Side wall of a shaking sieve; 240 a year. It holds the mesh frame and takes the drive. Datum: the frame's upper rear edge; (forward, up) in mm.

The frame slopes down forward at 15° for 580. M10 pivots: rockers at (215.3, -10.6) and (540.3, -82.6), drive rod at (490.1, -30.4). The rod pushes with up to 1.4 kN. The sieve strokes 24 mm.

In the wall's plane an eccentric turns about (384, 108) and sweeps 46 radius. The rockers' upper screws, with washers of 44 diameter, stand in that plane too, at (294, 80) and (619, 8). Under the tail, an apron slopes down forward at 45° from (43, -15) for 100. A fixed rubber seal rubs on its rear face and is wider than the sieve, so stay at least 4 in front of that face there.

Litter piles up at the tail and mustn't fall off sideways. The wall moves, so keep it light. Wet sand scours it.

The wall does two jobs: it is a fence for litter, and it ties three pivots to the frame. One flat plate covers both. I take 4 mm S355, cut by laser and welded along the frame, light enough to shake and stiff enough for the 1.4 kN that enters beside its plane.

At the tail it stands 133 mm above the mesh, where litter gathers. Carried forward level, the upper edge would run into the rear rocker's upper screw and the eccentric, so it dips to 60 to 70 mm above the mesh there. The lower edge runs about 30 mm under the frame's upper face, which leaves room for the weld.

The three pivot holes are 10.2 mm, close to the M10 screws, so that the rods and rockers keep their lengths. The lower rear edge is notched along the apron and, from 24 mm below its bend, stays 5 mm in front of its front face, which lets the wide seal pass. Nearer the bend it closes in, to 1.5 mm in front of the rear face at the bend itself; the seal stays at least 12 mm below the bend, where the gap has reached 4 mm. All corners but the one at the apron's bend are rounded, since this piece is loaded 505 times a minute by its drive.

CAD program (CadQuery, mm):

```python
"""Sieve cheek. Its rear end is notched for the fixed seal, a little in front of the apron's face.

y runs forward, z up. The datum, the frame's upper rear edge, lies at SIEVE_TAIL, not at the origin.
"""

import math
import cadquery as cq

CRANK = (690, 290)
THROW = 12
ROCKER_L, ROCKER_LEAN = 120, 41  # from upright, at the bottom of the stroke; they throw the litter at 30 degrees to the mesh, and so up it
ROD_L = 165
ROD_SLOPE = 50
FOOT_HOLE = 10.2
ROCKER_TOPS = [(600, 262), (925, 190)]
ROCKER_FEET = [(y - ROCKER_L * math.sin(math.radians(ROCKER_LEAN)), z - ROCKER_L * math.cos(math.radians(ROCKER_LEAN))) for y, z in ROCKER_TOPS]
BIG_END = (CRANK[0], CRANK[1] - THROW)  # at rest the sieve hangs low
SMALL_END = (BIG_END[0] + ROD_L * math.cos(math.radians(ROD_SLOPE)), BIG_END[1] - ROD_L * math.sin(math.radians(ROD_SLOPE)))
SIEVE_TAIL = (306, 182)
SIEVE_SLOPE = 15
SIEVE_T = 3
SIEVE_CHEEK_T = 4
APRON_Y = (8, 45)
APRON_BEND = 30
APRON_L = 100
SIEVE_AXES = cq.Location((0, *SIEVE_TAIL), (1, 0, 0), -SIEVE_SLOPE)


def on_ground(y, z, frame):
    """A point given on a frame's own axes, as (y, z) in the side view."""
    return (frame * cq.Location((0, y, z))).toTuple()[0][1:]


apron = SIEVE_AXES * cq.Location((0, APRON_Y[1], -SIEVE_T), (1, 0, 0), -APRON_BEND)
notch = [(*on_ground(APRON_Y[1], -SIEVE_T, SIEVE_AXES), 0), (*on_ground(24, 5, apron), 20), (*on_ground(APRON_L + 5, 5, apron), 6)]
# (y, z, radius)
corners = [(287, 147, 6), (311, 145, 6), *notch, (480, 105, 20), (863, 2, 8), (905, 42, 20), (905, 112, 20), (828, 183, 30), (713, 147, 60), (643, 152, 40), (558, 195, 40),
           (458, 207, 30), (408, 299, 25), (305, 315, 40)]

cheek = cq.Workplane("YZ").polyline([(y, z) for y, z, r in corners]).close().extrude(SIEVE_CHEEK_T)
for y, z, r in corners:
    if r:
        cheek = cheek.edges("|X").edges(cq.selectors.NearestToPointSelector((SIEVE_CHEEK_T / 2, y, z))).fillet(r)

holes = cq.Workplane("YZ").pushPoints([*ROCKER_FEET, SMALL_END]).circle(FOOT_HOLE / 2).extrude(SIEVE_CHEEK_T)
result = cheek.cut(holes)
```
